- End of a drone's fuselage, holding fin, tailplane and tail wheel.
- Datum, mm: front joint on the thrust line; aft and up are positive.
- Front joint: 84 × 95 outline, bonded ring 9 deep. Length limit: 380.
- Tailplane: roots 31 each side, chord 177 from 160 aft, 18 thick, 2.5° nose down. A 6 tube crosses at 268 aft, 26 down; a 3 pin crosses at 182. The elevators' 5 square bar turns at 292.
- Fin: root 27 up, chord 307 from 29 aft, 24 thick. Its 8 post stands at 215 aft and reaches 10 below the thrust line; the rudder's 3 rod stands at 255. An M3 cross screw lies at 93 aft, 36 up.
- Each half of the tailplane is held by a small screw from below, 245 aft.
- Wheel: 40 × 12, hub 13.4 wide, M3 axle at 265 aft, 55 down.
- Loads: tailplane 34 N, fin 19 N sideways, wheel 20 N upward.
- Servo leads pass to the fin and right tailplane. Three a year.

So many seats must line up that one printed piece is better than several bonded ones. It is sintered PA12 with a 0.9 mm wall, built standing on its open front. The loose powder is blown out through that opening afterwards.

Short stubs carry the fin's and tailplane's own sections, so those surfaces meet flat faces. Sleeves take the tailplane's tube and pin right across.

The fin's side load tips its post. A 1.4 mm cross frame runs from the post's sleeve down to the tailplane stubs and passes that moment into their ribs and skin.

A 6 × 16 mm tongue stands 16 mm into the fin for its cross screw. Smaller tongues reach into the tailplane halves. One screw thus holds each surface to the cone.

The wheel runs between two 3 mm fork arms, 14 mm apart, which grow from a solid block inside the cone. An 8.5 mm cross hole gives the elevators' bar room to turn.

The part in CadQuery (millimetres):

```python
"""Tail cone. x runs to the left, y aft and z up from the thrust line; the front joint lies at y = 520."""

import math
import cadquery as cq

PITCH = 7.5  # nose up, standing on its feet and tail wheel
DATUM = (0, -8, 177)  # place of this program's origin over the ground
WALL = 0.9  # fuselage
WEB = 0.8
EDGE = 1.2  # thickness of trailing edges
FIT = 0.3  # play of tubes and spigots in their seats
LEAD_IN = 0.4
M3_CLEAR = 3.4
PILOT = 1.7  # for 2.2 mm tapping screws
POD = [
    (-472, 0, -57, -57, -57, 2, 2),
    (-468, 13, -72, -39, -56, 2, 2),
    (-454, 27, -86, -18, -53, 2.1, 2.1),
    (-430, 40, -97, -3, -51, 2.2, 2.2),
    (-390, 53, -105, 10, -49, 2.3, 2.3),
    (-330, 63, -110, 19, -47, 2.4, 2.5),
    (-260, 68, -112, 24, -45, 2.4, 2.6),
    (-180, 70, -112, 27, -43, 2.4, 2.6),
    (-50, 70, -109, 31, -41, 2.5, 2.6),
    (100, 68, -104, 29, -39, 3.3, 2.6),
    (230, 63, -98, 26, -37, 3, 2.6),
    (360, 55, -91, 23, -34, 2.6, 2.5),
    (460, 47, -83, 21, -31, 2.4, 2.4),
    (580, 37, -68, 18, -27, 2.3, 2.3),
    (700, 27, -50, 14, -23, 2.3, 2.3),
    (780, 20, -41, 10, -21, 2.3, 2.3),
    (840, 13, -36, 2, -20, 2.2, 2.2),
    (862, 6, -31, -10, -21, 2, 2),
]
TAIL_END = 860
JOINTS = (-91, 288, 520)  # where the sections meet
FORMER_REACH = 9
FORMER_SEAT, SHOULDER = 1, 1.2  # wall of the sections round it, and the shoulder that it stops on
WHEEL_Y = 785
WHEEL_D = 40
FORK_GAP = 14
FORK_T = 3
TAILPLANE = [(31, 680, -26, 857, -26, 18, 0), (325, 741, -26, 857, -26, 14, 0)]
TAIL_INCIDENCE = 2.5  # nose down about its spar: with the elevator neutral the aircraft trims at 20 m/s
FIN = [(27, 549, 0, 856, 0, 24, 0), (301, 701, 0, 856, 0, 15, 0)]
FIN_FOOT = -8  # the fin's stub begins inside the tail cone
# Tubes: y, z, diameter
TAIL_SPAR = (788, TAILPLANE[0][2], 6)
TAIL_PIN = (702, TAILPLANE[0][2], 3)
FIN_POST = (735, 0, 8)
FIN_POST_START = -10
FIN_FRAME_FOOT = -23  # the fin post's frame stands on the ribs and upper skin of the tailplane's stubs
HINGE_D, HINGE_SEAT = 3, 10  # hinge rods, and how deep their ends sit
# Flaps: surface, y, start, end, link, arm, side, case
ELEVATOR = (TAILPLANE, 812, 32, 324, 113, 733, -1, 1)
RUDDER = (FIN, 775, 28, 300, 95, 670, 1, 1)
SERVO = (32, 30, 10)  # along its shaft, across, thick
SERVO_OFFSET, SERVO_NECK = 7, 4
SERVO_COVER = (36, 45, 1.2)
SERVO_DEPTH = 6.4  # from the skin to the servo's middle
FIN_SERVO_DEPTH = 8  # the rudder's servo goes in from the left side
TAILPLANE_SCREW = 765  # y; holds a tailplane half on its spar
TIP_SCREW_IN = 7
TIP_TONGUE = (8, 5.5, 11.5)
LEAD_HOLE = 11  # passes a servo's plug
FIN_SCREW = (36, 613)
LEFT, RIGHT, AFT = cq.Vector(1, 0, 0), cq.Vector(-1, 0, 0), cq.Vector(0, 1, 0)


def upright(piece):
    """The fin is drawn lying, like a wing."""
    return piece.rotate((0, 0, 0), (0, 1, 0), -90)


def tail(piece):
    """The tailplane is drawn level."""
    y, z, _ = TAIL_SPAR
    return piece.rotate((0, y, z), (1, y, z), TAIL_INCIDENCE)


def brick(x0, x1, y0, y1, z0, z1):
    return cq.Workplane(origin=(x0, y0, z0)).box(x1 - x0, y1 - y0, z1 - z0, centered=False)


def peg(a, b, d):
    a, b = cq.Vector(a), cq.Vector(b)
    way = b - a
    return cq.Workplane(obj=cq.Solid.makeCylinder(d / 2, way.Length, a, way))


def bore(mouth, floor, d):
    """A hole with a lead-in at its mouth."""
    way = (floor - mouth).normalized()
    lead_in = cq.Solid.makeCone(d / 2 + LEAD_IN + 0.1, d / 2 - 0.1, LEAD_IN + 0.2, mouth - way * 0.1, way)
    return peg(mouth, floor, d).union(cq.Workplane(obj=lead_in))


def between(rows, run, s):
    """The row at s, on curves through rows that stand at the places run. They never overshoot a row."""
    k = max(i for i in range(len(rows) - 1) if run[i] <= s)
    step, sizes = run[k + 1] - run[k], []
    t = (s - run[k]) / step
    for column in zip(*rows):
        rates = [(b - a) / (q - p) for a, b, p, q in zip(column, column[1:], run, run[1:])]
        slopes = [rates[0], *(2 * a * b / (a + b) if a * b > 0 else 0 for a, b in zip(rates, rates[1:])), rates[-1]]
        sizes.append((1 + 2 * t) * (1 - t) ** 2 * column[k] + t * t * (3 - 2 * t) * column[k + 1] + t * (1 - t) * step * ((1 - t) * slopes[k] - t * slopes[k + 1]))
    return sizes


def ground(y):
    """The height of the ground in the aircraft's frame."""
    return (y * math.sin(math.radians(PITCH)) - DATUM[2]) / math.cos(math.radians(PITCH))


WHEEL_Z = ground(WHEEL_Y) + WHEEL_D / 2 / math.cos(math.radians(PITCH))


def pod_row(y):
    """The fuselage's sizes at y, on a curve that rounds the nose."""
    return between(POD, [math.sqrt(row[0] - POD[0][0]) for row in POD], math.sqrt(y - POD[0][0]))[1:]


def pod_section(y, wall, moved_to=None, within=None):
    """The fuselage's outline at y, less a wall, and no larger than at the station within."""
    (half, belly, back, widest, above, below), other = pod_row(y), pod_row(within or y)
    half, belly, back = min(half, other[0]), max(belly, other[1]), min(back, other[2])
    inset = [wall * math.hypot(1, b - a) for a, b in zip(pod_row(y - 0.5), pod_row(y + 0.5))]
    points = []
    for k in range(24):
        s, c = math.sin((k + 0.5) * math.pi / 12), -math.cos((k + 0.5) * math.pi / 12)
        high, n = (back - widest - inset[2], above) if c > 0 else (widest - belly - inset[1], below)
        r = (abs(s) ** n + abs(c) ** n) ** (-1 / n)
        points.append(cq.Vector((half - inset[0]) * r * s, moved_to or y, widest + high * r * c))
    return cq.Wire.assembleEdges([cq.Edge.makeSpline(points, periodic=True, parameters=list(range(25)))])


def pod(y0, y1, wall=0):
    """The fuselage between two stations; with a wall, the room inside it."""
    a, b = ((y - POD[0][0]) ** 0.7 for y in (y0, y1))  # the sections lie closer toward the nose
    count = max(12, round((b - a) * 0.4))
    sections = [pod_section(POD[0][0] + (a + (b - a) * k / count) ** (1 / 0.7), wall) for k in range(count + 1)]
    return cq.Workplane(obj=cq.Solid.makeLoft(sections))


def lap_section(y, way, wall, past=0):
    """The outline at the end of a former, aft (way 1) or ahead of the joint at y. It passes the mouth at y."""
    far = y + way * FORMER_REACH
    return pod_section(far, wall, far + way * past, within=y)


def former_seat(y, way):
    """The room for a former in the section that lies that way from the joint at y, and the throat of its shoulder."""
    opening = cq.Face.makeFromWires(lap_section(y, way, FORMER_SEAT + SHOULDER, -0.5))
    throat = cq.Solid.extrudeLinear(opening, AFT * (way * (SHOULDER + 1.5)))
    mouth = cq.Solid.makeLoft([pod_section(y, FORMER_SEAT, y - way * 0.2), lap_section(y, way, FORMER_SEAT, 0.1)], True)
    return cq.Workplane(obj=mouth), cq.Workplane(obj=throat)


def behind_seat(y, way):
    return y + way * (FORMER_REACH + SHOULDER + 0.3)


def station(surface, s):
    """The row of a straight-tapered surface at s."""
    a, b = surface
    return tuple(p + (q - p) * (s - a[0]) / (b[0] - a[0]) for p, q in zip(a, b))


def contour(row, u, side):
    """The point at the share u of the chord: side 1 on top, -1 below, 0 on the camber line (NACA four-digit form)."""
    s, y0, z0, y1, z1, thick, camber = row
    half = 5 * thick * (0.2969 * u**0.5 - 0.126 * u - 0.3516 * u**2 + 0.2843 * u**3 - 0.1036 * u**4) + u * EDGE / 2
    bow = camber * (1 - ((u - 0.4) / (0.4 if u < 0.4 else 0.6)) ** 2)
    return cq.Vector(s, y0 + (y1 - y0) * u, z0 + (z1 - z0) * u + bow + side * half)


def on_skin(surface, s, y, side):
    row = station(surface, s)
    return contour(row, (y - row[1]) / (row[3] - row[1]), side)


def aerofoil(row, wall=0, end=1):
    """The outline of a surface as far aft as the share end of its chord, less a wall."""
    shares = [end * (1 - math.cos(math.pi * k / 24)) for k in range(13)]
    points = [contour(row, shares[abs(k)], math.copysign(1, -k)) for k in range(-12, 13)]
    ways = [(b - a).normalized() for a, b in zip(points[:1] + points, points[1:] + points[-1:])]
    points = [p + LEFT.cross(w) * wall for p, w in zip(points, ways)]
    return cq.Wire.assembleEdges([cq.Edge.makeSpline(points, parameters=list(range(25))), cq.Edge.makeLine(points[-1], points[0])])


def lofted(rows, wall=0, end=1):
    return cq.Workplane(obj=cq.Solid.makeLoft([aerofoil(row, wall, end) for row in rows], True))


def hinge(flap, s):
    """The point of a hinge line at s."""
    surface, y, start, end = flap[:4]
    a, b = (on_skin(surface, e, y, 0) for e in (start, end))
    return a + (b - a) * ((s - start) / (end - start))


def hinge_axis(flap):
    return (hinge(flap, flap[3]) - hinge(flap, flap[2])).normalized()


def on_tube(tube, s):
    return cq.Vector(s, tube[0], tube[1])


def sleeve(tube, s0, s1):
    return peg(on_tube(tube, s0), on_tube(tube, s1), tube[2] + FIT + 2 * WEB)


def seat(tube, mouth, floor):
    return bore(on_tube(tube, mouth), on_tube(tube, floor), tube[2] + FIT)


def hinge_boss(flap, s0, s1):
    a = hinge(flap, (s0 + s1) / 2)
    return brick(s0, s1, a.y - 4, a.y + 4, a.z - 20, a.z + 20)


def hinge_seat(flap, mouth, floor):
    return bore(hinge(flap, mouth), hinge(flap, floor), HINGE_D + FIT)


def screw_tongue(x, y, z):
    """The tongue that the tail cone reaches into the left tailplane with, and the web behind it.
    The screw enters the lower skin at x, y, z."""
    wide, near, far = TIP_TONGUE
    tongue = (
        brick(x - TIP_SCREW_IN - 0.7, x + 4.5, y - wide / 2, y + wide / 2, z + near, z + far)
        .faces(">X").edges().chamfer(0.8)
        .cut(peg((x, y, z), (x, y, z + far + 1), PILOT))
    )
    return tongue, brick(x - TIP_SCREW_IN - 9, x, y - 1, y + 1, z - 20, z + 40)


def servo_lead(flap, depth):
    """The place where the lead leaves a servo that lies at a depth under the skin."""
    surface, _, _, _, link, arm, side, way = flap
    axis, pivot = hinge_axis(flap), hinge(flap, link)
    middle, s = arm + way * SERVO_OFFSET, link - SERVO_NECK - SERVO[0] / 2
    front, centre, rear = (on_skin(surface, s, middle + k * SERVO_COVER[1] / 2, side) for k in (-1, 0, 1))
    along = (rear - front - axis * (rear - front).dot(axis)).normalized()
    normal = axis.cross(along) * side
    case = (front + rear + centre * 2) * 0.25 - normal * depth
    case = case + axis * ((pivot - case).dot(axis) - SERVO_NECK - SERVO[0] / 2)
    return case - axis * (SERVO[0] / 2)


start, fin_root, side = JOINTS[2], FIN[0][0], TAILPLANE[0][0]
stub_rows = [(k * side, *TAILPLANE[0][1:]) for k in (-1, 1)]
stub_room = [(k * (side - 2), *TAILPLANE[0][1:]) for k in (-1, 1)]
fin_stub = [(FIN_FOOT, JOINTS[2] + 12, *FIN[0][2:]), FIN[0]]
axle, fork_root = cq.Vector(0, WHEEL_Y, WHEEL_Z), cq.Vector(0, WHEEL_Y + 18, TAIL_SPAR[1] - 3)
fin_lead, stab_lead = servo_lead(RUDDER, FIN_SERVO_DEPTH), servo_lead(ELEVATOR, SERVO_DEPTH)
tongue, backing = screw_tongue(*on_skin(TAILPLANE, side + TIP_SCREW_IN, TAILPLANE_SCREW, -1).toTuple())
tongues = tail(tongue).mirror("YZ", union=True)
backings = tail(backing).mirror("YZ", union=True)

room = (
    pod(behind_seat(start, 1), TAIL_END - 22, WALL)
    .union(upright(lofted([station(fin_stub, FIN_FOOT + 1), station(fin_stub, fin_root - 2)], WALL, 0.9)))
    .union(tail(lofted(stub_room, WALL, 0.88)))
    .cut(sleeve(TAIL_SPAR, -side, side))
    .cut(tail(sleeve(TAIL_PIN, -side, side)))
    .cut(backings)
    .cut(upright(sleeve(FIN_POST, FIN_POST_START - 3, fin_root)))
    .cut(brick(-40, 40, FIN_POST[0] - 0.7, FIN_POST[0] + 0.7, FIN_FRAME_FOOT, fin_root))
    .cut(upright(hinge_boss(RUDDER, fin_root - HINGE_SEAT - 2, fin_root)))
    .cut(brick(-40, 40, fork_root.y - 8, fork_root.y + 3, -60, TAIL_SPAR[1] + 2))
)

cone = pod(start, TAIL_END).union(upright(lofted(fin_stub))).union(tail(lofted(stub_rows))).cut(room)
for space in former_seat(start, 1):
    cone = cone.cut(space)
cone = cone.union(tongues)  # for the tailplanes' screws

# tongue for the fin's screw
fin_tongue = cq.Workplane(origin=(0, FIN_SCREW[1], fin_root)).rect(6, 16).extrude(16).edges("|Z").fillet(1)
cone = cone.union(fin_tongue)

cone = cone.cut(peg(axle + LEFT * (FORK_GAP / 2), axle + RIGHT * (FORK_GAP / 2), WHEEL_D + 4))
leg, middle = fork_root - axle, (axle + fork_root) * 0.5
for x in (FORK_GAP / 2, -FORK_GAP / 2 - FORK_T):
    cone = cone.union(
        cq.Workplane("YZ", origin=(x, middle.y, middle.z))
        .slot2D(leg.Length + 10, 10, math.degrees(math.atan2(leg.z, leg.y)))
        .extrude(FORK_T)
    )

cone = (
    cone.cut(seat(TAIL_SPAR, side, -side - 1))
    .cut(tail(seat(TAIL_PIN, side, -side - 1)))
    .cut(tail(peg(hinge(ELEVATOR, -side - 1), hinge(ELEVATOR, side + 1), 8.5)))
    .cut(upright(seat(FIN_POST, fin_root, FIN_POST_START - 1)))
    .cut(upright(hinge_seat(RUDDER, fin_root, fin_root - HINGE_SEAT - 0.5)))
    .cut(peg(axle + LEFT * 20, axle + RIGHT * 20, M3_CLEAR))
    .cut(peg((-5, FIN_SCREW[1], FIN_SCREW[0]), (5, FIN_SCREW[1], FIN_SCREW[0]), M3_CLEAR))
    .cut(peg((0, fin_lead.y, fin_root - 4), (0, fin_lead.y, fin_root + 1), 12))
    .cut(tail(peg((4 - side, stab_lead.y, TAIL_SPAR[1]), (-side - 1, stab_lead.y, TAIL_SPAR[1]), LEAD_HOLE)))
)

result = cone
```
